To the right of a mill's front opening, a fixed panel 1,150 mm wide covers the open door, which slides 28 to 82 mm behind the panel's face, and shows its position through a 590 x 560 mm pane with M4 studs at 0 and ±260 mm by ±262 mm. From the opening's edge, the floor and the front face, it is screwed to a sill (top 114 mm up) with M6 at 75, 505 and 935 mm, 90 mm up, to a beam 1,078 mm up with M8 at 310 and 510 mm, 125 mm back, which also hold a tray that lies on the panel and juts out 300 mm in front, and at its outer side to M6 nuts 112 mm back, 300 and 800 mm up; the pane's centre is at 575 mm, 690 mm up. A moving ram comes within 204 mm of the face over the first 110 mm, and 120 mm must stay free; 20 a year.

The panel is one folded sheet of 1.9 mm DC01, about 19 kg, so one person can lift it off once the tray is off. Its top and outer flanges are 150 mm deep: they reach the beam and the side nuts, and close the door's pocket. The flange at the opening is only 24 mm, which leaves 4 mm to the sliding door.

Two notches follow from the neighbours. The opening flange is cut away at the bottom, where it would hit the sill. The top flange is cut back to 82 mm for the first 220 mm, which keeps 120 mm free straight in front of the ram. The length follows from the ram's corner, which is bevelled by 30 mm: past a notch of only 170 mm, the full flange would come within 102 mm of it, which is 18 mm too near. Past 220 mm it stays 138 mm away.

The window is nine openings of 164 x 144 mm with 24 mm bars. The pane lies behind the bars, which take most knocks from the aisle.

The model, in CadQuery:

```python
"""The fixed panel to the right of the opening.

x runs from the panel's middle, 575 mm from the opening's edge; y runs back from its front face; z runs up from its lower edge, 70 mm above the floor.
"""

import cadquery as cq

SHEET, LIGHT = 1.9, 6.35  # sheet gauges
BEND_R = 2  # inside bend radius
LOOSE = {6: 7.5, 8: 10}  # screw holes in guards
BED_Y = 2900
WALL_X, WALL_L, WALL_TOP = 1660, 5600, 1078
BASE_Z = 38.1
REAR_SCREWS_Z = (300, 800)
FRONT_W, OPENING, HOUSING_Z, HOUSING_D, JAMB_D = 4800, 2500, 70, 150, 24
FRONT_TOP = WALL_TOP + SHEET
HOUSING_W, HOUSING_X = (FRONT_W - OPENING) / 2, (FRONT_W + OPENING) / 4
HOUSING_SCREWS, HOUSING_SCREW_Z = (-500, -70, 360), 90
SILL = (88.9, 76.2)
SILL_TOP = BASE_Z + SILL[1]
LIGHT_W, LIGHT_H, BAR, WINDOW_Z = 164, 144, 24, 690  # one of a window's nine lights
DOOR_D = 54
DOOR_Y = 28
POCKET_LIP = 40
POCKET_Y = BED_Y - WALL_L / 2 - LIGHT - SHEET
TRAY_SCREWS, TRAY_SCREW_Y = (-100, 100), 125


def block(xs, ys, zs):
    """A block between two limits on each axis."""
    return cq.Workplane("XY", origin=(xs[0], ys[0], zs[0])).box(
        xs[1] - xs[0], ys[1] - ys[0], zs[1] - zs[0], centered=False
    )


def flange(edge, way, depth, length):
    """A flange folded back from the front sheet, about the middle of an edge that faces `way`."""
    bend = BEND_R + SHEET
    normal = cq.Vector(*way).cross(cq.Vector(0, -1, 0))
    return (
        cq.Workplane(cq.Plane(origin=edge, xDir=way, normal=normal))
        .moveTo(0, -depth)
        .lineTo(0, -bend)
        .tangentArcPoint((-bend, 0), relative=False)
        .lineTo(-2 * bend, 0)
        .lineTo(-2 * bend, -SHEET)
        .lineTo(-bend, -SHEET)
        .tangentArcPoint((-SHEET, -bend), relative=False)
        .lineTo(-SHEET, -depth)
        .close()
        .extrude(length / 2, both=True)
    )


top = FRONT_TOP - HOUSING_Z
bend = BEND_R + SHEET
half = HOUSING_W / 2
flat_w, flat_h = HOUSING_W - 2 * bend, top - bend

# front sheet and its flanges
panel = (
    block((-flat_w / 2, flat_w / 2), (0, SHEET), (0, flat_h))
    .union(flange((-half, 0, flat_h / 2), (-1, 0, 0), JAMB_D, flat_h))
    .union(flange((half, 0, flat_h / 2), (1, 0, 0), HOUSING_D, flat_h))
    .union(flange((0, 0, top), (0, 0, 1), HOUSING_D, flat_w))
)

panel = panel.cut(block((-half, -half + 6), (0, JAMB_D), (0, SILL_TOP + 2 - HOUSING_Z)))  # clears the sill
panel = panel.cut(block((-half, -half + 220), (DOOR_Y + DOOR_D, HOUSING_D), (top - SHEET, top)))  # keeps 120 free round the ram's corner

# rear screws
panel = panel.cut(
    cq.Workplane("YZ", origin=(half, 0, 0))
    .pushPoints([(POCKET_Y + POCKET_LIP / 2, z - HOUSING_Z) for z in REAR_SCREWS_Z])
    .circle(LOOSE[6] / 2)
    .extrude(-SHEET)
)

# nine lights, and the holes for the pane's studs
window = cq.Workplane("XZ", origin=(0, 0, WINDOW_Z - HOUSING_Z))
panel = panel.cut(
    window.rarray(LIGHT_W + BAR, LIGHT_H + BAR, 3, 3)
    .rect(LIGHT_W, LIGHT_H)
    .extrude(-SHEET)
    .edges("|Y")
    .fillet(4)
)
panel = panel.cut(window.rarray(260, 524, 3, 2).circle(4 / 2).extrude(-SHEET))

# front screws
panel = panel.cut(
    cq.Workplane("XZ")
    .pushPoints([(x, HOUSING_SCREW_Z - HOUSING_Z) for x in HOUSING_SCREWS])
    .circle(LOOSE[6] / 2)
    .extrude(-SHEET)
)

# tray screws
panel = panel.cut(
    cq.Workplane("XY", origin=(0, 0, top))
    .pushPoints([(WALL_X + x - HOUSING_X, TRAY_SCREW_Y) for x in TRAY_SCREWS])
    .circle(LOOSE[8] / 2)
    .extrude(-SHEET)
)

result = panel
```
